In a driverless forklift, the deck that holds the drive wheel juts forward from an upright bulkhead, and this part braces it, once on each side; 300 are needed a year. Measure forward from the bulkhead's front face and up from the top of the leg, which is 75 mm above the floor and reaches 19 mm forward. The deck's underside is at 232.5 mm and runs 349 mm forward. The drive wheel's axis is 156 mm forward; each side takes 2.9 kN upward from it and 1.6 kN along the floor, either way. A castor's carrier also joins this part, from 64 to 214 mm forward and 129 to 139 mm up, and brings up to 1.7 kN. That castor swivels about an axis 139 mm forward and 64 mm to the side of this part's face. It sweeps a radius of 90 mm up to a height of 32 mm, and 68 mm up to 105 mm.

The castor swings through the plane in which I want the brace, so a plain triangle is out. I cut an arch from 8 mm S355 plate by laser. Its lower edge runs level at 121 mm, which is 16 mm above the swivelling fork and just below the castor's carrier, so the carrier has solid plate to weld to.

Behind the castor the edge drops to the leg and lands on all 19 mm of it. The upper edge follows the deck for 294 mm, and the front tapers to a nose 35 mm deep, where little load is left.

The weakest section is just ahead of the knee, 93 mm forward, where the plate is 111.5 mm deep. If the gusset alone carried the wheel, it would see (2.9 kN × 63 mm + 1.6 kN × 252 mm)/16,600 mm³ = about 35 MPa, and the castor adds little. A radius of 30 mm keeps the knee from being a notch.

The part in build123d (millimetres):

```python
"""Gusset.

x runs rearward, with the bulkhead's front face at 354; y runs up from the floor, with the leg's top at 75.
"""

import math
from build123d import *

BODY_DEPTH = 360
BASE_Z = 75
CHEEK_X = 125
GUSSET_T = 8
GUSSET_X = 60
GUSSET_Z = 196
GUSSET_KNEE_X = 280
DECK_T = 15
DECK_TOP = 322.5
DECK_Z = DECK_TOP - DECK_T
WALL_T = 6
WALL_X = BODY_DEPTH - WALL_T
LEG_X0 = 335


def shape(*corners):
    """A face through corners (x, y) or (x, y, radius)."""
    edges, ends = [], []
    for before, here, after in zip(corners[-1:] + corners[:-1], corners, corners[1:] + corners[:1]):
        p = Vector(*here[:2])
        a, b = (Vector(*before[:2]) - p).normalized(), (Vector(*after[:2]) - p).normalized()
        radius, half = here[2] if len(here) > 2 else 0, math.radians(a.get_angle(b)) / 2
        ends.append((p + a * (radius / math.tan(half)), p + b * (radius / math.tan(half))))
        if radius:
            edges.append(Edge.make_three_point_arc(ends[-1][0], p + (a + b).normalized() * (radius / math.sin(half) - radius), ends[-1][1]))
    edges += [Edge.make_line(p[1], q[0]) for p, q in zip(ends, ends[1:] + ends[:1]) if (p[1] - q[0]).length > 1e-6]
    face = Face(Wire(edges))
    return face if face.normal_at().Z > 0 else -face


def raised(face, z0, z1, on=Plane.XY, mode=Mode.ADD):
    extrude(on.offset(z0) * face, z1 - z0, dir=on.z_dir, mode=mode)


with BuildPart() as gusset:  # it arches over the castor's circle
    raised(shape((GUSSET_X, DECK_Z), (GUSSET_X, DECK_Z - 35, 10), (CHEEK_X, GUSSET_Z, 20), (GUSSET_KNEE_X, GUSSET_Z, 30), (LEG_X0, BASE_Z), (WALL_X, BASE_Z), (WALL_X, DECK_Z)), 0, GUSSET_T)

result = gusset.part
```
